One phase of a flat ironless linear motor, fixed between two rows of moving magnets. Datum: the coil's middle.

- Magnets: 13 mm wide across the travel, poles alternating every 10.5 mm along it. The rows are 5.6 mm apart, and at least 0.3 mm of air must stay on each side.
- Neighbouring coils: the same kind, 17.5 mm apart along the travel.
- Across the travel: free to 12.5 mm on one side. On the other, a slot in the holder takes the coil's end and is 15 mm deep from the datum.
- Board: lies against one flat face in that slot. The two leads are soldered to it 5 mm either side of the datum, no farther out than 13.5 mm.
- Current: 1.7 A rms continuous, giving off at most 0.8 W; 6.8 A for one second.
- 900 a year.

Thrust comes from copper that lies across the travel in the field, so the two legs get nearly all the room. Each is 7.7 mm wide, round an eye of 8.2 × 1.8 mm. The coil is then 17.2 mm along the travel, which leaves 0.3 mm to its neighbour. The legs' centres are 9.5 mm apart, close to the 10.5 mm pole pitch, so both push the same way.

At 4.8 mm thick it leaves 0.4 mm of air on each side. Flat copper wire of 2.35 × 0.13 mm fills this in two discs of 49 turns, better than round wire would. The resistance is 0.0172 × 98 × 0.043 / 0.306 = 0.24 Ω, so 1.7 A gives 0.7 W.

The wire is self-bonding and wound on a mandrel the size of the eye, whose corners are rounded to 0.5 mm. Both leads run out flat on the board's side and end 13.2 mm from the middle.

The part in build123d (millimetres):

```python
"""Coil. The origin is in the middle of the face that lies on the board; x runs across the travel, towards the holder."""

from build123d import *

SPACER_H = 11
MAGNET_T = 2.7
AIR_GAP = 0.4
BLADE_T = SPACER_H - 2 * (MAGNET_T + AIR_GAP)
EYE_L, EYE_W, EYE_R, LEG = 8.2, 1.8, 0.5, 7.7
WIRE = (2.35, 0.13)
TAIL_Y, TAIL_END = 5, 13.2
BOTH = (-1, 1)
MIN, MID, MAX = Align.MIN, Align.CENTER, Align.MAX

with BuildPart() as coil:
    with BuildSketch():
        RectangleRounded(EYE_L + 2 * LEG, EYE_W + 2 * LEG, EYE_R + LEG)
        RectangleRounded(EYE_L, EYE_W, EYE_R, mode=Mode.SUBTRACT)
    extrude(amount=BLADE_T)
    with Locations(*[(TAIL_END, s * TAIL_Y) for s in BOTH]):  # start and finish leads lie on the board's pads
        Box(LEG, *WIRE, align=(MAX, MID, MIN))

result = coil.part
```
